- Guides a toothed rod in a linear actuator and keeps it from turning.
- Datum: the case's outer seat face, on the rod's axis; depths run into the case.
- Rod: 13.94 mm round, with a flat 5.97 mm from its axis, on the side of the pinion that drives it.
- Case: bore 18 H7, about 18 mm deep, with a 3 mm wide groove on the pinion's side that reaches 10.1 mm from the axis. The seat face is 24.6 mm across.
- The rod's rubber end stop, 20 mm across, lands 2 mm outside the datum.
- The pinion's teeth begin 21.3 mm deep.
- Loads in a jam: 250 N sideways, 850 N from the end stop. The rod slides at 49 mm/s.
- Dry indoor air, no regreasing.
- 12,000 a year.

Sliding for life without regreasing points to oil-soaked sintered bronze, and at 12,000 a year a press tool forms the flatted bore for nothing extra. The bore is 14 mm with its flat 6 mm from the axis, which gives the rod 0.06 mm of play. Pressing the bush in takes about 0.02 of it.

The body is sized to 18.04 ±0.01 mm, so it is tight in any H7 bore. A 2.98 mm key along it fits the case's groove and points the flat at the pinion. The 24 x 2 mm flange passes the stop's 850 N straight to the case.

The body is 18 mm long. With the flange, and less the chamfers at both mouths, the rod bears on 19 mm. In a jam the pressure is 250 / (14 x 19) = 0.9 MPa. The chamfers end in 0.2 mm flats, since punches with feather edges would chip.

The model, in CadQuery:

```python
"""Rack bush."""

import math

import cadquery as cq

RACK_D = 14
RACK_FLAT = 6
BUSH_FLANGE_D, BUSH_FLANGE_T, BUSH_MOUTH, BUSH_MOUTH_H = 24, 2, 0.8, 0.5
BUSH_D, BUSH_L, BUSH_PRESS, BUSH_NOSE, BUSH_TAIL_MOUTH = 18, 18, 0.04, 0.4, 0.3
LAND = 0.2  # the rounded edges are chamfers that end in a flat for the punches
BUSH_KEY_W = 3
BUSH_KEY_TO = 9.9
KEY_PLAY = 0.02


def turned(profile):
    """A body of revolution about Z from (radius, z) points."""
    return cq.Workplane("XZ").polyline(profile).close().revolve(360, (0, 0), (0, 1))


def rack_bore(wider=0.0):
    """Round, with the flat that keeps the rack from turning."""
    radius, flat = RACK_D / 2 + wider, RACK_FLAT + wider
    half = math.sqrt(radius**2 - flat**2)
    return (
        cq.Sketch()
        .segment((half, flat), (-half, flat))
        .arc((-half, flat), (0, -radius), (half, flat))
        .assemble()
    )


def bush_key():
    """The section of the key on a bush's body, behind the flat"""
    return (
        cq.Sketch()
        .push([(0, BUSH_KEY_TO / 2)])
        .rect(BUSH_KEY_W - KEY_PLAY, BUSH_KEY_TO)
        .reset()
        .vertices()
        .fillet(0.3)
        .reset()
    )


r, flange = (BUSH_D + BUSH_PRESS) / 2, BUSH_FLANGE_D / 2
bush = turned([(0, -BUSH_L), (r - 0.5, -BUSH_L), (r - LAND, BUSH_NOSE - BUSH_L), (r, BUSH_NOSE - BUSH_L), (r, 0), (flange, 0),
               (flange, BUSH_FLANGE_T - 0.35), (flange - LAND, BUSH_FLANGE_T - 0.35), (flange - 0.7, BUSH_FLANGE_T), (0, BUSH_FLANGE_T)])
bush = bush.union(cq.Workplane("XY").placeSketch(bush_key()).extrude(BUSH_NOSE - BUSH_L))
bush = bush.cut(cq.Workplane("XY").placeSketch(rack_bore()).extrude(BUSH_L, both=True))
for z, mouth, depth in ((BUSH_FLANGE_T, BUSH_MOUTH, -BUSH_MOUTH_H), (-BUSH_L, 0.5, BUSH_TAIL_MOUTH)):
    bush = bush.cut(
        cq.Workplane("XY")
        .placeSketch(
            rack_bore(mouth).moved(cq.Location((0, 0, z))),
            rack_bore(LAND).moved(cq.Location((0, 0, z + depth))),
        )
        .loft(ruled=True)
    )

result = bush
```
